A robot hand on an underwater vehicle is worked by an oil cylinder inside its wrist; this is the moving part. Datum is the wrist's end face, with the jaws shut. The cylinder's bore is 60 mm and its floor lies 48.6 mm below the datum. A fixed stop, 38 mm across, lies 14 mm below it. The piston travels 20.6 mm and must meet floor and stop at its ends. Its rod leaves through a 22 mm bore with an O-ring and a wiper, partly into sea water. A crosshead seats on the rod 15.7 mm above the datum and screws in with an M16 stud 22 mm long. The oil reaches 207 bar and closes the jaws by pulling. The piston's seal is an O-ring of 3.5 mm cord. Four a year.

The stops leave 48.6 - 14 - 20.6 = 14 mm for the piston's thickness. A separate rod would need a joint in that height, so both are turned in one from 420, hardened, ground and hard chromed. The chrome gives the seals a hard surface and slows pitting where the sea reaches the rod.

The pull is π/4 × (60² - 22²) × 20.7 = 50.7 kN. The weakest section is the rod round its M16 thread, 21.9 mm outside: 50,700 / 177 = 286 MPa, which hardened 420 bears easily. The hole is 28 mm deep, so the stud can't bottom.

A groove 7.5 mm wide holds the O-ring between two back-up rings, and squeezes it by 16%. Two 5 mm holes in the back take a peg spanner while the crosshead is tightened.

The piston is 59.92 mm across. Off centre, the gap behind the O-ring is 0.08 mm. At 207 bar even a 90 Shore ring of this cord bears only about 0.05 mm, so alone in a 4.7 mm groove it would be pressed into the gap and torn. A scarf-cut PTFE back-up ring 1.4 mm thick therefore lies on each side of it, as oil presses from both sides, and the groove is 4.7 + 2 × 1.4 = 7.5 mm wide; that leaves (14 - 7.5) / 2 = 3.25 mm of metal beside the groove. Sealing at 207 bar must still be tested.

The part in CadQuery (millimetres):

```python
"""Jaw piston."""

import cadquery as cq

BACK_UP_T = 1.4  # a back-up ring on each side of the O-ring, as oil presses from both
GROOVE_W = 4.7 + 2 * BACK_UP_T
GROOVE_DEPTH = 2.95
JAW_BORE = 60
JAW_ROD = 22
JAW_PISTON_L = 14
PALM_SPIGOT = 14
JAW_STUD = (16, 22)
JAW_PIVOT = (40, 44)
LOBE_BACK = 10.3
CROSSHEAD_HALF = 18
JAW_DEPTH = PALM_SPIGOT + 2 * LOBE_BACK + JAW_PISTON_L


def groove(r, z, depth):
    """The corners of an O-ring's groove in a skin of radius r, toward +z; a negative depth sinks it."""
    return [(r, z - GROOVE_W / 2), (r + depth, z - GROOVE_W / 2), (r + depth, z + GROOVE_W / 2), (r, z + GROOVE_W / 2)]


PISTON_FACE = JAW_PIVOT[1] - LOBE_BACK - CROSSHEAD_HALF  # the rod's end over the wrist's end face (z = 0), with the jaws shut
JAW_PISTON_R, JAW_ROD_R, JAW_TAP = JAW_BORE / 2 - 0.04, JAW_ROD / 2 - 0.03, JAW_STUD[1] + 6
JAW_PISTON_PROFILE = [(0, -JAW_DEPTH), (JAW_BORE / 2 - 1, -JAW_DEPTH), (JAW_PISTON_R, 1 - JAW_DEPTH), *groove(JAW_PISTON_R, JAW_PISTON_L / 2 - JAW_DEPTH, 0.04 - GROOVE_DEPTH), (JAW_PISTON_R, JAW_PISTON_L - JAW_DEPTH),
                      (JAW_ROD_R, JAW_PISTON_L - JAW_DEPTH), (JAW_ROD_R, PISTON_FACE - 1.5), (JAW_ROD / 2 - 0.8, PISTON_FACE), (0, PISTON_FACE)]

part = cq.Workplane("XZ").polyline(JAW_PISTON_PROFILE).close().revolve(360, (0, 0), (0, 1))
part = part.cut(cq.Workplane("XY", origin=(0, 0, PISTON_FACE)).circle(JAW_STUD[0] / 2).extrude(-JAW_TAP))
part = part.cut(cq.Workplane("XY", origin=(0, 0, -JAW_DEPTH)).pushPoints([(20.5, 0), (-20.5, 0)]).circle(5 / 2).extrude(5))  # for a peg spanner

result = part
```
